This housing joins a robot's forearm to the first reducer of its wrist and keeps two gear pairs in oil. From its rear face, the gears lie between 27 and 73 mm: wheels 112 mm across on the axis, pinions 60 mm across at 82 mm to either side, each with a 42 x 12 mm bearing ahead of it. A plate with a 140 mm spigot, four M6 screws at ±43, ±75 mm and an 8 mm pin at radius 111 mm closes the rear, and eight M10 screws on a 222 mm circle pull plate and housing to the forearm. The reducer's fixed face is at 115 mm, 140 mm across, with six M12 threads on a 116 mm circle; its 190 mm case turns round it, and a 54 mm shaft comes through. A 12 mm key, laid in a slot in the housing's front rim, in line with the pinions, and in another in the turning wrist, sets the joint's zero. The joint carries 1.3 kN m of bending. Outside it may measure 250 mm. 300 a year.

Clamping decides the alloy. An M10 head bears on about 106 mm², so a 40 kN preload presses with 377 MPa. 6061 would yield at about 276, so I take 7075-T6, turned from thick tube.

The gear room is 140 mm across and 85 mm deep, with two 64 mm side rooms for the pinions. A 30 mm floor separates it from the reducer. It holds the pinions' front bearings and the six carrier screws, and has a 58 mm hole for the shaft.

Ahead of the floor a skirt reaches to 156 mm and covers the turning reducer with 3 mm of gap. The M10 heads sit in wells sunk from the front to 60 mm, which keeps the screws at 110 mm. The wells leave only 2.2 mm of wall outside them, the case's thinnest place, so the front chamfer is just 1 mm, which keeps 1.25 mm of wall at the rim. A 3 mm chamfer would bring the rim to radius 119 mm, while the wells reach 119.75 mm: they would break out over the last 0.75 mm and leave sharp edges.

An oil plug enters from the side.

CAD program (FreeCAD, mm):

```python
"""Gear case."""

import math
import FreeCAD as App
import Part
from FreeCAD import Vector

MASTER_KEY = 12
STOCK = 4  # depth of the oil plug's spot face
LEAD_IN = 0.8
DRILL_POINT = 140
PITCH = {6: 1}
TAP_DRILL = {6: 5}
CLEAR = {10: 11, 12: 13.5}

WRIST_GEAR_OD = 190
WRIST_GEAR_CARRIER = 140
WRIST_GEAR_OUT_BOLTS = (116, 6, 12)  # circle, count, thread
PILOT_H = 5
FOREARM_D = 244
WRIST_BOLTS = (222, 8, 10)
SHAFT_OFFSET = 82
SPUR_MODULE = 2
PINION_TEETH = 28
GEAR_ROOM = 85
GEAR_CASE_L = 115
SKIRT_L = 156
WRIST_BOLT_SEAT = 60
PINION_BEARING = (20, 42, 12)
GEAR_ROOM_D = 140
PLATE_SCREWS = (86, 150)
UP = Vector(0, 0, 1)
LEFT = Vector(0, 1, 0)
RIGHT = Vector(0, -1, 0)


def polar(r, degrees):
    return r * math.cos(math.radians(degrees)), r * math.sin(math.radians(degrees))


def circle_of(bolts):
    """The holes of a bolt circle, straddling the x axis."""
    return [polar(bolts[0] / 2, (k + 0.5) * 360 / bolts[1]) for k in range(bolts[1])]


def corners(w, h):
    return [(-w / 2, -h / 2), (w / 2, -h / 2), (w / 2, h / 2), (-w / 2, h / 2)]


def point(d):
    """Height of a drill's point."""
    return d / 2 / math.tan(math.radians(DRILL_POINT / 2))


def turned(profile):
    """The solid that a half section of (radius, z) points sweeps about z."""
    points = [Vector(r, 0, z) for r, z in profile]
    half = Part.Face(Part.makePolygon(points + points[:1]))
    return half.revolve(Vector(0, 0, 0), UP, 360)


def drilled(d, z, depth, at):
    """Cylinders that rise from z at each of the points."""
    return [Part.makeCylinder(d / 2, depth, Vector(x, y, z)) for x, y in at]


def placed(cutter, z, at):
    return [cutter.translated(Vector(x, y, z)) for x, y in at]


WRIST_PIN_AT, WRIST_DOWEL = (0, -WRIST_BOLTS[0] / 2), (8, 20)
WRIST_PIN_AT = (0, WRIST_BOLTS[0] / 2)
PINIONS = [(-SHAFT_OFFSET, 0), (SHAFT_OFFSET, 0)]
SKIRT_R = WRIST_GEAR_OD / 2 + 3
GEAR_CASE = [(29, GEAR_ROOM), (GEAR_ROOM_D / 2, GEAR_ROOM), (GEAR_ROOM_D / 2, LEAD_IN), (GEAR_ROOM_D / 2 + LEAD_IN, 0),
             (FOREARM_D / 2 - 1, 0), (FOREARM_D / 2, 1), (FOREARM_D / 2, SKIRT_L - 1), (FOREARM_D / 2 - 1, SKIRT_L), (SKIRT_R, SKIRT_L),  # a small front chamfer, clear of the screw wells
             (SKIRT_R, GEAR_CASE_L + PILOT_H), (WRIST_GEAR_CARRIER / 2 + LEAD_IN, GEAR_CASE_L + PILOT_H), (WRIST_GEAR_CARRIER / 2, GEAR_CASE_L + PILOT_H - LEAD_IN),
             (WRIST_GEAR_CARRIER / 2, GEAR_CASE_L), (29, GEAR_CASE_L)]
GEAR_CASE_OIL_FACE = Vector(0, STOCK - FOREARM_D / 2, 40)

# pinion bearing seat, from its mouth up
r, depth = PINION_BEARING[1] / 2, PINION_BEARING[2] + 0.3
bearing_seat = turned([(0, 0), (r + LEAD_IN, 0), (r, LEAD_IN), (r, depth), (0, depth)])

# reamed dowel hole, drilled 2 beyond the reamer
r, depth = WRIST_DOWEL[0] / 2, WRIST_DOWEL[1] / 2
drill = WRIST_DOWEL[0] - 0.3
dowel_hole = turned([(0, 0), (r + LEAD_IN, 0), (r, LEAD_IN), (r, depth), (drill / 2, depth),
                     (drill / 2, depth + 2), (0, depth + 2 + point(drill))])

# M6 plate thread
depth, drill = 18, TAP_DRILL[6]
full = depth + 2 * PITCH[6]
plate_thread = turned([(0, 0), (3, 0), (3, depth), (drill / 2, depth), (drill / 2, full), (0, full + point(drill))])

GEAR_CASE_CUTS = [
    # pinion rooms
    *drilled(SPUR_MODULE * (PINION_TEETH + 4), 0, GEAR_ROOM, PINIONS),
    # pinion bearing seats
    *placed(bearing_seat, GEAR_ROOM, PINIONS),
    # carrier screw holes
    *drilled(CLEAR[12], GEAR_ROOM, GEAR_CASE_L - GEAR_ROOM + 1, circle_of(WRIST_GEAR_OUT_BOLTS)),
    # dowel holes
    *placed(dowel_hole, 0, [WRIST_PIN_AT]),
    # wrist screw holes
    *drilled(CLEAR[10], 0, WRIST_BOLT_SEAT + 1, circle_of(WRIST_BOLTS)),
    # plate threads
    *placed(plate_thread, 0, corners(*PLATE_SCREWS)),
    # wrist screw wells
    *drilled(17.5, WRIST_BOLT_SEAT, SKIRT_L - WRIST_BOLT_SEAT, circle_of(WRIST_BOLTS)),
    # mastering slot, takes the mastering key when the axis stands at zero
    Part.makeBox(44, MASTER_KEY, 8, Vector(-WRIST_BOLTS[0] / 2 - 22, -MASTER_KEY / 2, SKIRT_L - 8)),
    # spot face and M16 x 1.5 thread for a DIN 908 plug
    Part.makeCylinder(31 / 2, STOCK + 1, GEAR_CASE_OIL_FACE, RIGHT),
    Part.makeCylinder(16 / 2, 52, GEAR_CASE_OIL_FACE, LEFT),
]

case = turned(GEAR_CASE)
for cutter in GEAR_CASE_CUTS:
    case = case.cut(cutter)

result = case.removeSplitter()
Part.show(result)
```
